Please design the upper body cover of a small folding drone; 100,000 a year. Datum: floor under the rotors' centre, y to the tail, z up, in mm.

The lower shell's rim is at z 41, falling between y 8 and 28 to z 21.5. It carries half of each arm's hinge pin, 4.4 across with a 1.9 through hole, at (±23.4, -22) up to z 37.3 and at (±23.4, 47) up to z 16.3. Your part supplies the other half. The shell has two more 1.9 holes for screws from below, at (±22, -41.5), ending at z 39. The arm eyes reach z 42.3 and 21.3. The front arms fold back along the body's sides and reach z 44 there. A hand can put 1.1 N m on a hinge.

Springs beside the eyes, reaching z 44.3 and 23.3, must not climb out. A 9.8 button works at (0, 1), on a springy tab with two 1.3 holes at (±2, -14.3) and its top at z 47.3. Lamps of 6.6 shine from the nose corners on the seam. A 31 wide battery leaves at the tail, below z 35.2, and its latch hooks your part at y 56.3. A trim panel, 14.4 x 21.8, sits aft on top. The circuit board inside needs air.

This cover closes four hinges as well as the body, so the pins set its inside. Each upper half-pin hangs 5 mm below a 6.4 mm collar that also caps the arm's eye. A 1.35 mm pilot runs up each one for a thread-forming screw from below, so no screw head shows on top. Two more screw posts stand in the nose.

At this volume it is an ABS moulding with 1.2 mm walls. The hinge gaps and the battery door have 2.5° of draft, because the two mould halves shut on each other there.

Small ribs end 0.2 mm above the springs and keep them down. The wall above the battery door catches the latch. Twelve slots of 1.2 x 1.6 mm at the foot of a ramp in the nose let air to the board. The button's hole is 10.3 mm, 0.25 mm clear all round, and the panel lies in a sloping recess. Half of each lamp's seat is cut in the rim, so the lamps drop in before the cover closes.

The part in build123d (millimetres):

```python
"""Top shell."""

import math
from functools import cache
from build123d import *

ADD, CUT, KEEP = Mode.ADD, Mode.SUBTRACT, Mode.INTERSECT
SIDES = (-1, 1)  # left, right
WALL = 1.2  # shells
THIN = 1.1  # side walls, ribs, recess floors and the button's tab
DRAFT = 1.0
SHUT_DRAFT = 2.5  # notches, where steel shuts on steel
PLAY = 0.2
PILOT = 1.35
BOSS = 4.0
SEAM_Z, TAIL_SEAM_Z, EAVE_Z = 41.0, 21.5, 44.4
SEAM_STEP = (8, 28)  # the seam falls between these y
WAIST = 20.4
SKIRT_RING = [(0, -67.3, 20, 8), (14.3, -66, 20, 4), (28.9, -51.4, 20, 3), (28.3, -4.2, 20, 2), (20.6, 6.6, 20, 1), (20.2, 22, 20, 5), (20.2, 55.4, 20, 1.5), (18.7, 59.7, 20, 1.5)]
EDGE_RING = [(0, -66.3, 45.2, 8), (13.9, -65, 45.2, 4), (27.8, -51, 45.6, 3), (27.3, -4.6, 45.8, 2), (20, 5.8, 46.8, 1), (18.4, 22, 46.2, 5), (16.9, 47.5, 43.8, 1.5), (13.4, 57, 42.6, 1.5)]
BEVEL_RING = [(0, -57.6, 49.6, 7), (11.6, -57.2, 49.6, 3), (20.4, -49.4, 50.2, 2.5), (21.6, -7, 50.6, 2), (16.6, 2.4, 50.4, 1), (15.6, 22, 48.6, 5), (14.6, 46.6, 45.8, 1.5), (12, 54.8, 44.9, 1.5)]
CROWN = [(-70, 47.2), (-45, 49.2), (-20, 50), (5, 49.4), (30, 47.2), (65, 42.9)]  # y, z on the centre line
CROWN_HALF, CROWN_FALL = 32, 1.2
SHOULDER = [(14, 37.5, 0), (29.6, 37.5, 2.5), (29.2, 49, 4), (27.6, 56, 1.5), (17, 58.6, 0), (14, 58.6, 0)]
SHOULDER_SLOPE = ((13, 30), (31, 22.8))  # x, z
VENT_Y, VENT_HALF, VENT_COUNT, VENT_SLOT = -45.6, 13.6, 12, (1.2, 1.6)
BROW = [(VENT_Y, 14, 50.1), (-24, 19.5, 49.3)]  # y, half width, z of the raised brow behind the vents
SCOOP = [(-56.5, 49.0), (VENT_Y - 1.1, 48.1)]  # y, z of the ramp in front of them
BUTTON_Y, BUTTON_D, BUTTON_Z = 1, 9.8, 49.6
BUTTON_TAB, BUTTON_TAB_W, BUTTON_TAB_Z = 17, 5, 46.2
BUTTON_SLIT, BUTTON_SLIT_X = (0.7, 3.4, 0.35), 2.5  # width, length and depth of the two seams that run aft from the button
PANEL = [(-7.3, -11, 0.8), (7.3, -11, 0.8), (6.6, 11, 0.8), (-6.6, 11, 0.8)]
PANEL_Y = 38.3
PANEL_Z = 44.2
PANEL_TILT = -6.5
NOSE_SCREW, NOSE_SCREW_Z = (22, -41.5), 39.0
LIGHT_AT, LIGHT_TURN, LENS_D, LENS_RING_D = (23.1, -56.0), 45, 6.6, 8.0
LENS_BACK = 2.6
PIVOT_D = 4.4
COLLAR_D = 6.4
EYE_TOP = 9.0
STUB_Z = 4.0
PIVOT_DRAFT = 0.5
FOLDED_SPLAY = 8  # folded arms stand this far off the body's side
ARM_LOW = -7
ARM_HIGH = 12
ARMS = {
    "front": dict(pivot=(23.4, -22, 33.3), motor=(85, -66, 41), blades=60,
                  plan=[(0, 0, 5.1, 4.8), (4, 0, 5.1, 4.8), (13, -0.6, 5.3, 3.9)], tip=(5.3, 3.9),  # x, centre, half widths low and high
                  back=[(17, 10.7)], belly=[(-8, PLAY), (11, PLAY), (25, -2.8)], pod_floor=-1.0,
                  ramp=(10.2, 13.8), screws=(24, 44, 63)),
    "rear": dict(pivot=(23.4, 47, 12.3), motor=(96, 66, 16), blades=104,
                 plan=[(0, 0, 5.1, 4.8), (4, 0, 5.1, 4.8), (11, 0, 4.3, 2.9)], tip=(4.3, 2.9),
                 back=[(19, 10.7)], belly=[(-8, PLAY), (15, PLAY), (26, -5.3)], pod_floor=-5.5,
                 ramp=(9.4, 17.4), screws=(27, 45, 62)),
}
DETENT_LEAF = (0.25, 19, 6.0)
DETENT_X = 17.5
DETENT_SPAN = 16
DETENT_Z = 5.0
NOTCH_X = 18.5
DETENT_TOP = DETENT_Z + DETENT_LEAF[2]
CASE = [(15.5, -24.2, 1.5), (15.5, 67, 1.5)]  # it stands 7 proud of the tail, for thumb and finger
CASE_TOP = 35.2


def both(half):
    """A whole outline from its right half."""
    return [*half, *((-p[0], *p[1:]) for p in reversed(half) if p[0])]


def on_side(outline, side):
    return [(side * p[0], *p[1:]) for p in outline]


def oblong(x0, x1, y0, y1, radius=0):
    return [(x0, y0, radius), (x1, y0, radius), (x1, y1, radius), (x0, y1, radius)]


def centred(width, length, x=0, y=0, radius=0):
    return oblong(x - width / 2, x + width / 2, y - length / 2, y + length / 2, radius)


def corners(outline):
    return zip([outline[-1], *outline[:-1]], outline, [*outline[1:], outline[0]])


def inset(outline, by):
    """The outline moved in by so much; a third number in a point is its corner radius."""
    hand = math.copysign(1, sum(a[0] * b[1] - b[0] * a[1] for a, b, _ in corners(outline)))
    moved = []
    for a, b, c in corners(outline):
        u, v = Vector(b[0] - a[0], b[1] - a[1]).normalized(), Vector(c[0] - b[0], c[1] - b[1]).normalized()
        step = Vector(-u.Y - v.Y, u.X + v.X) * (hand * by / (1 + u.dot(v)))
        rest = b[2:]
        if len(b) == 3 and b[2]:
            rest = (max(b[2] - by * hand * math.copysign(1, u.cross(v).Z), 0.2),)
        moved.append((b[0] + step.X, b[1] + step.Y, *rest))
    return moved


def sketch(outline, z=0, on=Plane.XY):
    """A face from corner points (x, y, radius)."""
    bends = []
    for a, b, c in corners(outline):
        at = Vector(b[0], b[1], z)
        u, v = (Vector(a[0], a[1], z) - at).normalized(), (Vector(c[0], c[1], z) - at).normalized()
        reach = (b[2] if len(b) > 2 else 0) / math.tan(math.radians(u.get_angle(v) / 2))
        bends.append((at + u * reach, at + v * reach, -u if reach > 1e-6 else None))
    edges = []
    for _, (start, end, way), following in corners(bends):
        edges += [Edge.make_tangent_arc(start, way, end)] if way else []
        edges.append(Edge.make_line(end, following[0]))
    return on * Face(Wire(edges))


def ring(points):
    """A closed line in space through (x, y, z, blend), its corners blended."""
    bends = []
    for a, b, c in corners(points):
        at = Vector(b[:3])
        bends.append((at + (Vector(a[:3]) - at).normalized() * b[3], at, at + (Vector(c[:3]) - at).normalized() * b[3]))
    edges = []
    for _, bend, following in corners(bends):
        edges += [Edge.make_bezier(*bend)] if (bend[0] - bend[2]).length else []
        edges.append(Edge.make_line(bend[2], following[0]))
    return Wire(edges)


def lean(height, draft=DRAFT):
    return abs(height) * math.tan(math.radians(draft))


def pad(outline, z0, z1, draft=DRAFT, mode=ADD, on=Plane.XY):
    """An outline at z0, drawn to z1; it narrows on the way by the draft."""
    return loft([sketch(outline, z0, on), sketch(inset(outline, lean(z1 - z0, draft)), z1, on)], ruled=True, mode=mode)


def turned(profile, x=0, y=0, mode=ADD, on=Plane.XY):
    """A profile (radius, z) revolved about an upright through x, y."""
    place = Plane(on.from_local_coords((x, y, 0)), x_dir=on.x_dir, z_dir=on.z_dir)
    return revolve(place * sketch(profile, on=Plane.XZ), Axis(place.origin, place.z_dir), mode=mode)


def post(x, y, d, z0, z1, draft=DRAFT, mode=ADD, on=Plane.XY):
    """A round post or hole, d across at z0; it narrows towards z1 by the draft."""
    return turned([(0, z0), (d / 2, z0), (d / 2 - lean(z1 - z0, draft), z1), (0, z1)], x, y, mode, on)


def pilot(x, y, d, z0, z1, mode=CUT):
    """A cored hole for a thread-forming screw, with a lead-in at z0."""
    way = math.copysign(0.25, z1 - z0)
    turned([(0, z0), (d / 2 + abs(way), z0), (d / 2, z0 + way), (d / 2 - lean(z1 - z0, 0.55) * (abs(z1 - z0) > 6), z1), (0, z1)], x, y, mode)


def slab(profile, on, mode=ADD, half=120):
    """A side profile drawn right through the piece."""
    return extrude(sketch(profile, on=on), half, both=True, mode=mode)


def along(line, at):
    """The height of a broken line (place, height) at a place."""
    a, b = next(((a, b) for a, b in zip(line, line[1:]) if at <= b[0]), line[-2:])
    return a[1] + (b[1] - a[1]) * (at - a[0]) / (b[0] - a[0])


def polar(radius, angle, x=0, y=0):
    return x + radius * math.cos(math.radians(angle)), y + radius * math.sin(math.radians(angle))


for kind, arm in ARMS.items():
    run = Vector(arm["motor"][:2]) - Vector(arm["pivot"][:2])
    arm["length"], arm["seat"] = run.length, arm["motor"][2] - arm["pivot"][2]
    arm["heading"] = math.degrees(math.atan2(run.Y, run.X))
    arm["way"] = 1 if kind == "front" else -1  # the right arm folds this way about z
    arm["fold"] = 90 - FOLDED_SPLAY - arm["way"] * arm["heading"]


def on_arm(kind, x, y, folded=False):
    """A point of the right arm's plan, in the body's plan."""
    arm = ARMS[kind]
    heading = arm["heading"] + folded * arm["way"] * arm["fold"]
    return polar(y, heading + 90 * arm["way"], *polar(x, heading, *arm["pivot"][:2]))


def arm_plan(kind, z, skin=0.0):
    """The beam's outline at a height, moved in by skin at its sides."""
    arm = ARMS[kind]
    rows = [(x, y, along([(ARM_LOW, low), (ARM_HIGH, high)], z) - skin) for x, y, low, high in (*arm["plan"], (arm["length"], 0, *arm["tip"]))]
    return [*((x, y - half) for x, y, half in rows), *((x, y + half) for x, y, half in reversed(rows))]


def stop_face(kind):
    """The lower shell's face that the open right arm bears on."""
    root, knee, beam = arm_plan(kind, PLAY)[:3]
    return [on_arm(kind, *root), on_arm(kind, *knee), on_arm(kind, knee[0] + 1.3 * (beam[0] - knee[0]), min(knee[1] + 1.3 * (beam[1] - knee[1]), knee[1]) - PLAY)]


def notch_end(kind):
    """Where the folded right arm meets the lower shell's side wall: the y at which that wall's notch ends."""
    flank = [on_arm(kind, *p, folded=True) for p in arm_plan(kind, PLAY)[:4:-1]]
    return along(flank[1:], WAIST - lean(SEAM_Z - ARMS[kind]["pivot"][2]))


def light_plane(side):
    """The face of a nose light: z looks out, y up."""
    out = polar(1, -90 + side * LIGHT_TURN)
    return Plane((side * LIGHT_AT[0], LIGHT_AT[1], SEAM_Z), x_dir=(-out[1], out[0], 0), z_dir=(*out, 0))


def lens_seat(side, mode=CUT):
    hole, mouth = LENS_D / 2 + 0.1, LENS_RING_D / 2
    turned([(0, 1), (mouth, 1), (mouth, -0.1), (hole, -0.5), (hole, -LENS_BACK - 0.1), (0, -LENS_BACK - 0.1)], mode=mode, on=light_plane(side))


def under_seam(mode=ADD, floor=-30):
    """All that lies below the stepped seam between the shells."""
    return slab([(-120, floor), (120, floor), (120, TAIL_SEAM_Z), (SEAM_STEP[1], TAIL_SEAM_Z), (SEAM_STEP[0], SEAM_Z), (-120, SEAM_Z)], Plane.YZ, mode)


PANEL_PLANE = Plane((0, PANEL_Y, PANEL_Z), x_dir=(1, 0, 0), z_dir=(0, *polar(1, 90 + PANEL_TILT)))


@cache
def top_skin(depth=0.0):
    """The top shell's outer body, or the body that lies so deep under it."""
    def sunk(half, inward, down):
        return [(x, y, z - down, blend) for x, y, z, blend in inset(both(half), inward)]

    bevel = sunk(BEVEL_RING, 0.45 * depth, 0.9 * depth)
    rings = [sunk(SKIRT_RING, depth, depth), sunk(EDGE_RING, depth, 0.65 * depth), bevel, [(x, y, 54, blend) for x, y, _, blend in bevel]]
    sky = []
    for y, z in CROWN:
        left, right = Vector(-CROWN_HALF, y, z - depth - CROWN_FALL), Vector(CROWN_HALF, y, z - depth - CROWN_FALL)
        frame = [right, Vector(CROWN_HALF, y, 60), Vector(-CROWN_HALF, y, 60), left]
        sky.append(Face(Wire([Edge.make_three_point_arc(left, (0, y, z - depth), right), *map(Edge.make_line, frame, frame[1:])])))
    with BuildPart() as skin:
        add(Solid.make_loft([ring(r) for r in rings], ruled=True))
        loft(sky, mode=CUT)
        loft([sketch(both([(half + 4 - depth / 2, z - 2 - depth), (half - depth / 2, z - depth)]), -(y + depth), Plane.XZ) for y, half, z in BROW], ruled=True)  # brow behind the vents
        for side in SIDES:
            add(shoulder(side, depth))
    return skin.part


@cache
def shoulder(side, depth):
    """The sloping roof over a rear arm's eye."""
    (x0, z0), (x1, z1) = SHOULDER_SLOPE
    with BuildPart() as roof:
        pad(on_side(inset(SHOULDER, depth), side), SKIRT_RING[0][2] - depth, z0, 3)
        slab(on_side([(x0, z0 - 1.1 * depth), (x1, z1 - 1.1 * depth), (x1, 40), (x0, 40)], side), Plane.XZ, CUT)
    return roof.part


def eave_room(side, mode=CUT):
    """The folded front arm lies under the top shell's eave."""
    root, knee, beam = stop_face("front")
    corner = (WAIST, along([root, knee], WAIST))
    pad(on_side([corner, knee, beam, (34, beam[1]), (34, -3), (23, 7.4), (WAIST, 6.2)], side), SEAM_Z - PLAY, EAVE_Z, SHUT_DRAFT, mode)


def eye_gap(side, mode=CUT):
    root, knee, _ = stop_face("front")
    pad(on_side([(NOTCH_X, root[1]), root, knee, (knee[0], notch_end("front") + 0.6), (NOTCH_X, notch_end("front") + 0.6)], side),
        SEAM_Z - PLAY, ARMS["front"]["pivot"][2] + EYE_TOP + PLAY, SHUT_DRAFT, mode)


def battery_door(mode=CUT):
    pad(oblong(-CASE[0][0] - 0.9, CASE[0][0] + 0.9, 48, 66), TAIL_SEAM_Z - 1, CASE_TOP + 0.3, SHUT_DRAFT, mode)


@cache
def top_fittings():
    """Walls, bosses and pads inside the top shell."""
    root, knee, beam = stop_face("front")
    roof = CROWN[2][1] + 2
    with BuildPart() as fittings:
        for side in SIDES:
            pad(on_side([(WAIST - THIN, 7), (WAIST - THIN, root[1] - 0.8), (knee[0] - 0.8, knee[1] - 0.9), (beam[0] - 0.8, beam[1] - 0.9),
                         (beam[0] + 1, beam[1]), (WAIST + 1, root[1]), (WAIST + 1, 7)], side), SEAM_Z, roof, -0.6)  # side wall under the eave
            post(side * NOSE_SCREW[0], NOSE_SCREW[1], BOSS - PLAY, NOSE_SCREW_Z, roof, -DRAFT)
            pad(on_side(centred(4, THIN, WAIST - 2.8, notch_end("front") + 2.4), side), SEAM_Z, roof, -0.5)  # stiffens that wall beside the folded arm
            for end in SIDES:  # keepers over the ends of the detents
                for arm, reach in ((ARMS["front"], DETENT_X + 0.5), (ARMS["rear"], WAIST + 1)):
                    _, y, z = arm["pivot"]
                    pad(on_side(centred(reach - DETENT_X + 0.5, THIN, (reach + DETENT_X - 0.5) / 2, y + end * (DETENT_SPAN / 2 - 0.5)), side), z + DETENT_TOP + PLAY, roof, -0.5)
        pad(centred(BUTTON_TAB_W + 3, 3.4, 0, BUTTON_Y - BUTTON_TAB + 1.7), BUTTON_TAB_Z + THIN, roof, -DRAFT)
        pad(centred(2 * VENT_HALF + 2.2, 8, 0, VENT_Y - 3), SCOOP[1][1] - THIN, roof, -DRAFT)
        add(panel_well(-THIN, THIN + PLAY))
        add(top_skin(WALL / 2), mode=KEEP)
    return fittings.part


@cache
def panel_well(floor, margin):
    """The panel's outline, margin larger, from its sloping floor upward."""
    with BuildPart() as well:
        pad([(x, y + PANEL_Y, r) for x, y, r in inset(PANEL, -margin)], PANEL_Z - 3, PANEL_Z + 8, -DRAFT)
        split(bisect_by=PANEL_PLANE.offset(floor))
    return well.part


def air_scoop(mode=CUT):
    (y0, z0), (y1, z1), top = *SCOOP, BROW[0][2] + 0.2
    slab([(y0, z0), (y1, z1), (VENT_Y + 0.1, top), (y0, top)], Plane.YZ, mode, VENT_HALF + 0.6)


def pivot_places():
    return [(side * arm["pivot"][0], *arm["pivot"][1:]) for arm in ARMS.values() for side in SIDES]


tab_y = BUTTON_Y - BUTTON_TAB + 1.7
with BuildPart() as shell:
    add(top_skin())
    add(top_skin(WALL), mode=CUT)
    under_seam(CUT)
    add(top_fittings())
    with BuildPart(mode=CUT):
        battery_door(ADD)
        for side in SIDES:
            eave_room(side, ADD)
            eye_gap(side, ADD)
            lens_seat(side, ADD)
    with BuildPart():  # upper half of each pivot
        for x, y, z in pivot_places():
            post(x, y, COLLAR_D, z + EYE_TOP, z + 2 * EYE_TOP, -DRAFT)
        add(top_skin(WALL / 2), mode=KEEP)
        for x, y, z in pivot_places():
            turned([(0, z + STUB_Z), (PIVOT_D / 2 - 0.35, z + STUB_Z), (PIVOT_D / 2 - lean(EYE_TOP - STUB_Z, PIVOT_DRAFT), z + STUB_Z + 0.4), (PIVOT_D / 2, z + EYE_TOP), (0, z + EYE_TOP)], x, y)
        for side in SIDES:  # pegs for the button's tab
            post(side * 2, tab_y, 1.2, BUTTON_TAB_Z + THIN, BUTTON_TAB_Z - 0.4, 0)
    with BuildPart(mode=CUT):
        for side in SIDES:
            pilot(side * NOSE_SCREW[0], NOSE_SCREW[1], PILOT, NOSE_SCREW_Z, NOSE_SCREW_Z + 6.8, ADD)
        for x, y, z in pivot_places():
            pilot(x, y, PILOT, z + STUB_Z, z + (14 if y < 0 else 12), ADD)
        air_scoop(ADD)
        with Locations((0, SCOOP[1][0] + 0.1, SCOOP[1][1])), GridLocations(2 * VENT_HALF / VENT_COUNT, 0, VENT_COUNT, 1):
            Box(*VENT_SLOT, 8)
        post(0, BUTTON_Y, BUTTON_D + 0.5, BUTTON_Z - 3, BUTTON_Z + 2, 0)
        for side in SIDES:
            wide, long, deep = BUTTON_SLIT
            start = BUTTON_Y + BUTTON_D / 2 - 1
            pad(centred(wide, long + 1, side * BUTTON_SLIT_X, start + long / 2 - 0.5), along(CROWN, start + long / 2) - deep, BUTTON_Z + 2, -DRAFT)
        add(panel_well(0, 0.1))

result = shell.part
```
